Glass tubes of 10 to 36 mm are gripped between two steel jaws with V-shaped tips. This part lines one tip.

- The steel face is 24 mm wide and folded to 128°, with a 3.5 mm radius in the fold. Its two legs are 15.1 and 13.1 mm long.
- Glass must touch only the lining, at every tube size. It must not slip under 5 N.
- Each jaw presses with up to 148 N.
- The lining must follow the fold and stay in place when the jaw is empty.
- Room temperature up to 60 °C; wiped with water and 70% ethanol. No flame.
- 80,000 a year.

Cork grips dry glass well, gives under it and costs little. A flat blank is cut from 1 mm sheet with a steel-rule die, then bent into the tip and glued. At 1 mm it follows the 3.5 mm radius of the fold.

The pad is 23 mm wide, which leaves 0.5 mm of steel at each side, so the edge isn't rubbed off. Each leg is about 12.3 mm long against the steel, and so fits the shorter leg of 13.1 mm.

On the glass side each leg measures 11.8 mm from the crest. A 36 mm tube touches 18 × tan 26° ≈ 8.8 mm from the crest, and a 10 mm tube 2.4 mm, so every size rests on cork. With friction of 0.3, two pads pressed with 148 N hold about 89 N, far above 5 N.

The part in FreeCAD (millimetres):

```python
"""Cork pad."""

from math import cos, radians, sin
import FreeCAD as App
import Part
from FreeCAD import Vector

sheet = 1.5
tip_bend = 52
tip_r = 5
cork_t, cork_w, cork_front, cork_rear = 1, 23, 13, 13


def vee(depth, front, rear):
    """Ends and crest of a jaw's V, depth under its outer face."""
    lean = radians(tip_bend / 2)
    return [Vector(-front * cos(lean) + depth * sin(lean), 0, -front * sin(lean) - depth * cos(lean)),
            Vector(0, 0, -depth / cos(lean)),
            Vector(rear * cos(lean) - depth * sin(lean), 0, -rear * sin(lean) - depth * cos(lean))]


points = vee(sheet + cork_t, cork_front, cork_rear) + vee(sheet, cork_front, cork_rear)[::-1]
profile = Part.Face(Part.makePolygon(points + points[:1]))
p = profile.translated(Vector(0, -cork_w / 2, 0)).extrude(Vector(0, cork_w, 0))
for depth in (sheet, sheet + cork_t):
    crest = vee(depth, 0, 0)[1]
    p = p.makeFillet(tip_r - depth, [e for e in p.Edges if e.CenterOfMass.distanceToPoint(crest) < 0.001])

result = p
Part.show(result)
```
